We need the upper cover of a patrol robot's front bumper, 100 a year, for rain, snow and sun. Datum: centre plane, top of the bumper plate, and the body's nose wall behind it.
- The plate's front edge is 98.5 ahead of the wall out to x = ±118, then sweeps back to 72 at x = ±245.
- Tyres begin 29 ahead of the wall, from x = ±178 outward.
- Two ultrasonic sensors look forward at x = ±156, 26 up. Their sleeves take a 19 mm hole and walls up to 3 mm.
- A 60 mm fan in the wall, centred 55 up, draws its air through this cover. The air enters by a 110 × 16 slot in the plate, on the centre plane and 73 ahead of the wall.
- Cables pass at x = 55, 29 up.
- A radio antenna, 30 across and 24 high, stands beneath at x = −55, 42 ahead of the wall. Its signal must get out.
- Four screw blocks, 16 high, stand inside the front at x = ±63 and ±188.

Rubber switches below the plate take the knocks.

The antenna rules out metal, and sun and frost suggest ASA. At 100 a year an injection mould doesn't pay, so I vacuum-form 4 mm sheet over a raised tool. Clamped 60 outside the foot, 0.13 m² of sheet stretches to 0.20 m², so it comes out at 2.6 mm on average for the 2.5 drawn, thicker on top and thinner down the walls.

Forming asks for an open underside, 3° of draft on every wall and rounded edges; the top edge has 5 mm. At front and sides the foot follows the plate 1.5 mm inside its edge, and its trimmed rim stays 0.3 above the plate, so that the blocks do the seating.

The brow is 46 high, enough for the sensors' 24 mm bezels. Over the fan the top swells to 106, because the fan reaches 85 up. The hump fades out between x = 60 and 130.

After trimming, two 19 mm sensor holes are drilled square to the leaning front. The back gets three 20 mm air holes before the fan and one for the cables.

The model, in FreeCAD:

```python
"""Bumper shell. Heights are from the ground, with the plate's top at z = 167; the nose wall is at y = -303, and the front faces -y."""

import math
import FreeCAD as App
import Part
from FreeCAD import Vector

FAN_Z = 222
NOSE_GROMMET = (55, 196)
BUMPER_Z = 167
BUMPER_WALL = 2.5
BUMPER_DRAFT = 3
BUMPER_PLAN = [(118, -400), (244, -374), (244, -350), (165, -334), (105, -307)]
BUMPER_BROW, BUMPER_RISE, HUMP_TOP, HUMP_X, HUMP_Y = 213, 0.36, 273, (60, 130), (-405, -322)
BUMPER_SONAR_X = 156
BUMPER_SONAR_Z = 193
SONAR_HOLE = 19


def on_back(y, points):
    return [App.Placement(Vector(x, y, z), App.Rotation(Vector(1, 0, 0), -90)) for x, z in points]


def both_sides(half):
    """A whole outline from its half at x > 0."""
    return [*half, *((-x, y) for x, y in reversed(half))]


def outline(points, radii):
    """A closed wire through corners, each rounded to its radius."""
    spans = []
    for before, at, after, radius in zip([points[-1], *points], points, [*points[1:], points[0]], radii):
        u, v = (before - at).normalize(), (after - at).normalize()
        half = u.getAngle(v) / 2
        back = radius / math.tan(half)
        crown = at + (u + v).normalize() * (radius / math.sin(half) - radius)
        spans.append((at + u * back, crown, at + v * back))
    edges = []
    for (start, crown, end), following in zip(spans, [*spans[1:], spans[0]]):
        edges.append(Part.Arc(start, crown, end).toShape())
        edges.append(Part.makeLine(end, following[0]))
    return Part.Wire(edges)


def shifted(points, by):
    """A closed line of corners moved to its left."""
    pts = [Vector(x, y, 0) for x, y in points]
    out = []
    for before, here, after in zip([pts[-1], *pts], pts, [*pts[1:], pts[0]]):
        u, v = (here - before).normalize(), (after - here).normalize()
        out.append(here + Vector(-u.y - v.y, u.x + v.x, 0) * (by / (1 + u.dot(v))))
    return out


def drill(places, d, depth):
    """Cutters for holes, which start 1 above their places."""
    tool = Part.makeCylinder(d / 2, depth + 1, Vector(0, 0, -depth))
    return [tool.transformed(place.toMatrix()) for place in places]


def on_bumper(x, z):
    """A place on the bumper shell's leaning front."""
    (x0, y0), (x1, y1) = BUMPER_PLAN[:2]
    sweep = math.atan2(y1 - y0, x1 - x0) * (abs(x) > x0)
    foot = App.Placement(
        Vector(x, y0 + (abs(x) - x0) * math.tan(sweep), BUMPER_Z),
        App.Rotation(Vector(0, 0, 1), math.copysign(math.degrees(sweep), x)),
    )
    lean = App.Placement(Vector(0, 0, 0), App.Rotation(Vector(1, 0, 0), 90 - BUMPER_DRAFT))
    up = Vector(0, (z - BUMPER_Z) / math.cos(math.radians(BUMPER_DRAFT)), 0)
    return foot * lean * App.Placement(up, App.Rotation())


BUMPER_SONARS = [on_bumper(x, BUMPER_SONAR_Z) for x in (-BUMPER_SONAR_X, BUMPER_SONAR_X)]


def bumper_height(x, y):
    """The shell's top: it rises rearward from the brow, and swells into a hump over the front fan."""
    ease = lambda v, a, b: (lambda u: u * u * (3 - 2 * u))(min(max((v - a) / (b - a), 0), 1))
    wing = BUMPER_BROW + BUMPER_RISE * (y - BUMPER_PLAN[0][1] - (BUMPER_PLAN[1][1] - BUMPER_PLAN[0][1]) * (x / BUMPER_PLAN[1][0]) ** 2)
    hump = BUMPER_BROW + (HUMP_TOP - BUMPER_BROW) * ease(y, *HUMP_Y)
    return hump + (wing - hump) * ease(abs(x), *HUMP_X)


def bumper_body(wall, bottom):
    """The shell's outside, or with a wall the room in it, down to the given height."""
    def crown(x, y):
        slope = math.hypot(bumper_height(x + 0.5, y) - bumper_height(x - 0.5, y), bumper_height(x, y + 0.5) - bumper_height(x, y - 0.5))
        return Vector(x, y, bumper_height(x, y) - wall * math.hypot(1, slope))

    sections = []
    for x in range(-260, 261, 20):
        top = [crown(x, y) for y in range(-410, -289, 15)]
        feet = [Vector(x, p.y, bottom - 5) for p in (top[-1], top[0])]
        curve = Part.BSplineCurve()
        curve.interpolate(Points=top, Parameters=[float(k) for k in range(len(top))])
        sections.append(Part.Wire([curve.toShape(), *Part.makePolygon([top[-1], *feet, top[0]]).Edges]))
    lean = math.tan(math.radians(BUMPER_DRAFT))
    radii = [20 - wall, 7 - wall, 7 - wall, 30 + wall, 20 - wall]
    plans = []
    for z in (bottom, HUMP_TOP + 5):
        corners = shifted(both_sides(BUMPER_PLAN), wall + (z - BUMPER_Z) * lean)
        plans.append(outline(corners, radii + radii[::-1]).translated(Vector(0, 0, z)))
    body = Part.makeLoft(plans, True, True)
    body = body.common(Part.makeLoft(sections, True, False, False, 8))
    roof = max(body.Faces, key=lambda f: f.CenterOfMass.z)
    return body.makeFillet(5 - wall, roof.Edges)


BUMPER_VENTS = [(-26, FAN_Z), (0, FAN_Z), (26, FAN_Z), NOSE_GROMMET]

shell = bumper_body(0, BUMPER_Z + 0.3)  # its blocks seat on the plate, and its trimmed edge stays clear
shell = shell.cut(bumper_body(BUMPER_WALL, BUMPER_Z - 1))
shell = shell.cut(drill(BUMPER_SONARS, SONAR_HOLE, 2 * BUMPER_WALL))
shell = shell.cut(drill(on_back(BUMPER_PLAN[-1][1], BUMPER_VENTS), 20, 10))

result = shell
Part.show(result)
```
